This part carries a welding robot on the floor and houses its incoming leads; 400 are needed a year. Measured from the floor and the vertical turning axis, it bolts to four M16 threads on a 360 mm square, and two 8 mm pins, 188 mm ahead of the axis and 280 mm apart, place it. It carries a reducer with a 182 mm register at 92 mm height and nine M12 threads on a 142 mm circle, facing down. A cable tube passes the reducer's hollow; its 68 mm spigot enters the base from below, held by four M5 screws on an 85 mm circle. Above, a 334 mm neck turns inside it, and a rubber lip runs on its top at 152 mm. Behind the neck, a zeroing block 20 mm wide sits at 146 mm height on two M6 screws, 189 and 203 mm behind the axis. At the rear, a connector box with four screws on 250 × 74 mm, centred 79 mm up, meets it 211 mm behind the axis. Leads coil under the reducer out to about 190 mm radius. It takes 2,450 N m of tilt, 2,400 N m of drive torque and, in a crash, 54 kN sideways on a 40 × 26 mm stop block at 148 mm radius. Spatter and dust surround it.

The base stands still, so weight costs nothing in motion. Grey iron is cheap, and a sand core forms the lead room and rear tunnel in one piece.

The shape is a drum on a 418 mm square foot, 20 mm thick. With the arm over a corner, tilt pulls the most loaded floor bolt with only 2,450/(0.36 × √2) = 4.8 kN. A 22 mm deck carries the reducer, whose most loaded bolt sees about 4 × 2,450/(9 × 0.142) = 7.7 kN. The drum's wall is about 12 mm at its thinnest.

The stop block sits in a pocket 38 mm deep, so its walls take the blow and the screws only hold it down. The mouth is 340 mm, which leaves 3 mm round the neck. Foot, deck and rear face are milled. The reducer bolts enter from below, and a recess under the foot takes a cover that closes the lead room.

The part in CadQuery (millimetres):

```python
"""Base."""

from math import cos, radians, sin, sqrt, tan
import cadquery as cq

DRAFT = 1.2  # on every cast wall
STOCK = 3  # left on cast faces that are machined
BLEND = 4  # in the inside corners of castings
LEAD = 0.5  # chamfer on spigots, bores and shaft ends
SLIP = 0.04  # a spigot is this much under its bore
PITCH = {3: 0.5, 4: 0.7, 5: 0.8, 6: 1, 8: 1.25, 10: 1.5, 12: 1.75, 14: 2, 16: 1.5, 20: 1.5, 24: 1.5}
TAP_DRILL = {3: 2.5, 4: 3.3, 5: 4.2, 6: 5, 8: 6.8, 10: 8.5, 12: 10.2, 14: 12, 16: 14.5, 20: 18.5, 24: 22.5}
CLEAR = {3: 3.4, 4: 4.5, 5: 5.5, 6: 6.6, 8: 9, 10: 11, 12: 13.5, 14: 15.5, 16: 18}


def polar(r, angle, x=0, y=0):
    return x + r * cos(radians(angle)), y + r * sin(radians(angle))


def circle_of(pcd, count, start=0):
    return [polar(pcd / 2, start + 360 * k / count) for k in range(count)]


def corners(w, h, x=0, y=0):
    return [(x + w / 2, y - h / 2), (x + w / 2, y + h / 2), (x - w / 2, y + h / 2), (x - w / 2, y - h / 2)]


def lean(depth):
    return depth * tan(radians(DRAFT))


J1_RV_OUTPUT = 182  # hollow cycloidal reducer RV-100C 36.75:1
J1_OUTPUT_BOLTS = circle_of(142, 9, -10)
J1_PORT = (0, 78)
BASE_R, BASE_TOP = 207, 152
FOOT, FOOT_HIGH, FOOT_RELIEF = 418, 20, 130
FLOOR_BOLTS, FLOOR_DOWELS = corners(360, 360), [(188, -140), (188, 140)]  # M16 bolts and 8 mm pins
LIFT_HOLES = corners(298, 382)  # M12, for four swivel eyebolts of 500 kg on a spreader; they come out once the robot stands
BASE_MOUTH = 170  # radius of the opening that the turret's neck runs in
DECK_UNDER, DECK_SEAT = 70, 92
TUNNEL_X, TUNNEL_HALF, TUNNEL_TOP = -211, 150, 146
BASE_ROOM = [(0, -45), (185, -45), (185, 10), (194, 34), (194, 76), (108, 76), (100, DECK_UNDER - STOCK), (30, DECK_UNDER - STOCK), (30, DECK_SEAT + 3),
             (86, DECK_SEAT + 3), (88, DECK_SEAT + 6), (193, DECK_SEAT + 6), (192, 134), (BASE_MOUTH - STOCK, 134), (BASE_MOUTH - STOCK, BASE_TOP + STOCK), (160, 190), (0, 190)]
ROOM_BENDS = [(194, 34), (194, 76), (108, 76), (193, DECK_SEAT + 6), (192, 134)]  # the casting's inside corners
ZERO_X = (-239, -178)
ZERO_WIDE = 20
ZERO_SCREWS = [(-189, 0), (-203, 0)]
STOP_AT, STOP_LONG, STOP_WIDE, STOP_Z, STOP_FOOT = 148, 40, 26, (60, 116), 44
STOP_BOX = (STOP_AT - STOP_LONG / 2, STOP_AT + STOP_LONG / 2, -STOP_WIDE / 2, STOP_WIDE / 2)
STOP_SCREWS, STOP_SCREW_Z = [(STOP_AT - 10, 0), (STOP_AT + 10, 0)], STOP_FOOT + 8  # their heads are sunk: the coil of leads passes under them
J1_OUTLET_Z, J1_OUTLET_Y = 81, 205  # old grease leaves the reducer here, on the far side
LEAD_BOSSES, LEAD_BOSS_Z = [(140, 255), (122, 115)], 62  # radius and angle about J1. They hang under the deck, above the coil; saddles clamp the welding line and the leads of J1 and J2 to them
SHELF_X = -168
SHELF_Z = (13, 21)
BOX_WINDOW = (-110, 110, 26, 122, 14)
BOX_SCREWS, EARTH_SCREW = corners(250, 74, 0, 79), (128, 79)
TUBE_SCREWS = circle_of(85, 4, 45)
BOTTOM_D = 405
BOTTOM_Z = 6.5
BOTTOM_SCREWS = circle_of(392, 12, 15)
CLAMP_SPAN = 40
CLAMP_HOLES = [(0, -CLAMP_SPAN / 2), (0, CLAMP_SPAN / 2)]

OUTWARD = {"Z": 1, "-Z": -1, "-X": -1, "Y": -1}  # out of the metal, along the normal of XY, YZ or XZ


def shifted(spots, x, y):
    return [(a + x, b + y) for a, b in spots]


def looking(way, level):
    """A workplane on the face that looks along way; its axes run along those of the part."""
    if way[-1] == "X":
        return cq.Workplane("YZ", origin=(level, 0, 0))
    if way[-1] == "Y":
        return cq.Workplane("XZ", origin=(0, level, 0))
    return cq.Workplane("XY", origin=(0, 0, level))


def oblong(plane, x0, x1, y0, y1, r):
    """A rectangle with round corners, drawn on the workplane."""
    c = r * (1 - sqrt(0.5))
    return (
        plane.moveTo(x1 - r, y0)
        .threePointArc((x1 - c, y0 + c), (x1, y0 + r))
        .lineTo(x1, y1 - r)
        .threePointArc((x1 - c, y1 - c), (x1 - r, y1))
        .lineTo(x0 + r, y1)
        .threePointArc((x0 + c, y1 - c), (x0, y1 - r))
        .lineTo(x0, y0 + r)
        .threePointArc((x0 + c, y0 + c), (x0 + r, y0))
        .close()
    )


def tapered(box, r, start, end, edge=0):
    """The oblong at level start, drawn in by the draft up to level end, where its edge is rounded."""
    x0, x1, y0, y1 = box
    by = lean(abs(end - start))
    first = oblong(looking("Z", start), x0, x1, y0, y1, r).val()
    last = oblong(looking("Z", end), x0 + by, x1 - by, y0 + by, y1 - by, r - by).val()
    body = cq.Workplane(obj=cq.Solid.makeLoft([first, last], True))
    return body.faces(">Z" if end > start else "<Z").edges().fillet(edge) if edge else body


def turned(way, level, spots, points):
    """The section (radius, height above the face), turned about an axis through each of the spots."""
    section = [(r, h * OUTWARD[way]) for r, h in points]
    body = cq.Workplane("XZ").polyline(section).close().revolve(360, (0, 0, 0), (0, 1, 0)).val()
    return looking(way, level).pushPoints(spots).eachpoint(lambda loc: body.moved(loc), True)


def seat(way, level, d, depth=0, over=0, cored=0, fit=False, spots=((0, 0),)):
    """A round face or bore, cut from level down to depth; over: metal that stands above level; cored: the hole that is there before."""
    r, hole = d / 2, 0 if depth else cored / 2
    mouth = [(r, -LEAD), (r + LEAD, 0), (r + LEAD, 0.5)] if fit else [(r, over + 0.5)]
    return turned(way, level, spots, [(hole, -depth), (r, -depth), *mouth, (hole, mouth[-1][1])])


def flat(way, level, box, over, r=0):
    """A flat over (x0, x1, y0, y1): a pocket with corners of radius r, or with r = 0 an open face."""
    x0, x1, y0, y1 = box
    plane = looking(way, level)
    sketch = oblong(plane, *box, r) if r else plane.polyline([(x0, y0), (x1, y0), (x1, y1), (x0, y1)]).close()
    return sketch.extrude((over + 0.5) * OUTWARD[way])


def holes(way, level, spots, d, depth, kind="drill", over=0):
    """Holes from level down to depth. kind: drill, flat (a counterbore), tap or ream."""
    drill, deep = d, depth
    if kind == "tap":
        drill, deep = TAP_DRILL[d], depth + 2 * PITCH[d]
    elif kind == "ream":
        drill, deep = round(d - (0.2 if d < 13 else 0.5), 1), depth + 1
    line = [(0, over + 0.5), (d / 2, over + 0.5), (d / 2, -depth)]
    if deep > depth:
        line += [(drill / 2, -depth), (drill / 2, -deep)]
    line.append((0, -deep if kind == "flat" else -deep - 0.3 * drill))
    return turned(way, level, spots, line)


def base_skin():
    foot = tapered((-FOOT / 2, FOOT / 2, -FOOT / 2, FOOT / 2), 14, -STOCK, FOOT_HIGH, 3)
    top_r = BASE_R - lean(BASE_TOP)
    high = BASE_TOP + STOCK
    drum = turned("Z", 0, [(0, 0)], [(0, -STOCK), (top_r + lean(high + STOCK), -STOCK), (top_r, high), (0, high)])
    tunnel = tapered((TUNNEL_X - 5.5, -100, -TUNNEL_HALF - 2, TUNNEL_HALF + 2), 6, -STOCK, TUNNEL_TOP)
    own_edges = [e for body in (foot, drum, tunnel) for e in body.solids().edges().vals()]

    def is_seam(edge):
        """Whether two of the bodies meet in this edge, between the foot's rim and the tunnel's top."""
        if not FOOT_HIGH - 3 <= edge.Center().z <= TUNNEL_TOP - 1:
            return False
        middle = cq.Vertex.makeVertex(*edge.positionAt(0.5).toTuple())
        return all(middle.distance(e) > 0.01 for e in own_edges)

    both = cq.Workplane().newObject([drum.val(), tunnel.val()])
    return foot.union(both).edges().filter(is_seam).fillet(2 * BLEND)


def base_core():
    room = cq.Wire.makePolygon([cq.Vector(r, 0, z) for r, z in BASE_ROOM], close=True)
    room = room.fillet2D(2 * BLEND, [v for v in room.Vertices() if (round(v.X), round(v.Z)) in ROOM_BENDS])
    core = cq.Workplane("XZ").add(room).toPending().revolve(360, (0, 0, 0), (0, 1, 0))

    tunnel = oblong(looking("X", TUNNEL_X + 15), -136, 136, 20, 134, 10).extrude(-110 - TUNNEL_X - 15)
    window = oblong(looking("X", TUNNEL_X - 45), *BOX_WINDOW).extrude(-150 - TUNNEL_X + 45)
    core = core.union(tunnel.faces("<X").edges().fillet(BLEND)).union(window)

    core = core.cut(tapered((STOP_BOX[0] - 16, 200, -36, 36), 12, 80, STOP_FOOT - 1, BLEND))  # under the stop block
    for r, angle in LEAD_BOSSES:
        lead_boss = tapered((-11, 11, -29, 29), 8, 80, LEAD_BOSS_Z - 2)
        core = core.cut(lead_boss.rotate((0, 0, 0), (0, 0, 1), angle + 90).translate((*polar(r, angle), 0)))
    core = core.cut(tapered((-13, 13, 80, 204), 6, 80, DECK_UNDER - STOCK, BLEND))  # under the grease way
    shelf = oblong(looking("Z", SHELF_Z[0] - 1), TUNNEL_X + 2, SHELF_X + 18, -32, 32, 6).extrude(SHELF_Z[1] - SHELF_Z[0] + 1)
    return core.cut(shelf)  # the trunk clamp's shelf


BASE_CUTS = [
    # foot and relief
    flat("-Z", 0, (-220, 212, -212, 212), STOCK),
    flat("-Z", 3, (-FOOT_RELIEF / 2 + 10, FOOT_RELIEF / 2 + 10, -212, 212), 3),
    # cover seat and screws
    seat("-Z", 0, BOTTOM_D + 1, BOTTOM_Z, cored=368),
    holes("-Z", BOTTOM_Z, BOTTOM_SCREWS, 4, 9, "tap"),
    # bolt face, tube bore, reducer bolts and tube screws
    seat("-Z", DECK_UNDER, 176, over=STOCK, cored=56),
    seat("-Z", DECK_UNDER, 68, 26, cored=60, fit=True),
    holes("-Z", DECK_UNDER, J1_OUTPUT_BOLTS, CLEAR[12], 29),
    holes("-Z", DECK_UNDER, TUBE_SCREWS, 5, 10, "tap"),
    # stop screws
    holes("-Z", STOP_FOOT - 1, STOP_SCREWS, 15, STOP_SCREW_Z - STOP_FOOT + 1, "flat"),
    holes("-Z", STOP_SCREW_Z, STOP_SCREWS, CLEAR[8], STOP_Z[0] - STOP_SCREW_Z + 1),
    # clamp screws
    holes("-Z", SHELF_Z[0] - 1, shifted(CLAMP_HOLES, SHELF_X, 0), 11, 1, "flat"),
    holes("-Z", SHELF_Z[0], shifted(CLAMP_HOLES, SHELF_X, 0), CLEAR[5], SHELF_Z[1] - SHELF_Z[0] + 1),
    # saddle faces and screws
    seat("-Z", LEAD_BOSS_Z, 62, over=2, spots=[polar(*at) for at in LEAD_BOSSES]),
    holes("-Z", LEAD_BOSS_Z, [polar(r + aside, angle) for r, angle in LEAD_BOSSES for _, aside in CLAMP_HOLES], 5, 10, "tap"),
    # floor bolts, floor pins and lifting holes
    holes("-Z", 0, FLOOR_BOLTS, CLEAR[16], FOOT_HIGH + 1),
    holes("-Z", 0, FLOOR_DOWELS, 8, FOOT_HIGH + 1, "ream"),
    holes("-Z", 0, LIFT_HOLES, 12, FOOT_HIGH + 4, "tap"),
    # top, mouth, deck and reducer seat
    seat("Z", BASE_TOP, 2 * BASE_R + 4, over=STOCK, cored=2 * BASE_MOUTH - 12),
    seat("Z", BASE_TOP, 2 * BASE_MOUTH, 19, cored=2 * (BASE_MOUTH - STOCK)),
    seat("Z", DECK_SEAT + 3, 216, over=STOCK, cored=166),
    seat("Z", DECK_SEAT + 3, J1_RV_OUTPUT, 3, cored=64, fit=True),
    # zero notch and screws
    flat("Z", TUNNEL_TOP, (-230, ZERO_X[1] + 0.5, -(ZERO_WIDE + SLIP) / 2, (ZERO_WIDE + SLIP) / 2), BASE_TOP - TUNNEL_TOP, ZERO_WIDE / 2 - 1),
    holes("Z", TUNNEL_TOP, ZERO_SCREWS, 6, 15, "tap"),
    # stop pocket
    flat("Z", STOP_Z[0], tuple(v + side * SLIP for v, side in zip(STOP_BOX, (-1, 1, -1, 1))), DECK_SEAT + 6 - STOP_Z[0], 8),
    # grease way
    holes("Z", DECK_SEAT, [J1_PORT], 8, DECK_SEAT - J1_OUTLET_Z),
    # floor bolt faces and eyebolt faces
    holes("Z", FOOT_HIGH, FLOOR_BOLTS, 34, 2, "flat"),
    holes("Z", FOOT_HIGH, LIFT_HOLES, 31, 2, "flat"),
    # rear face, box screws and earth screw
    flat("-X", TUNNEL_X, (-156, 156, -2, BASE_TOP), 6),
    holes("-X", TUNNEL_X, BOX_SCREWS, 6, 10, "tap"),
    holes("-X", TUNNEL_X, [EARTH_SCREW], 6, 11.5, "tap"),
    # deck drains
    holes("-Z", 76, circle_of(300, 4, 45), 6.6, 23),
    # grease outlet and its thread
    holes("Y", J1_OUTLET_Y, [(0, J1_OUTLET_Z)], TAP_DRILL[16], J1_OUTLET_Y - J1_PORT[1] + 2, over=1),
    holes("Y", J1_OUTLET_Y, [(0, J1_OUTLET_Z)], 16, 14, "tap", 1),
]

base = base_skin().cut(base_core())
for cut in BASE_CUTS:
    base = base.cut(cut)

result = base
```
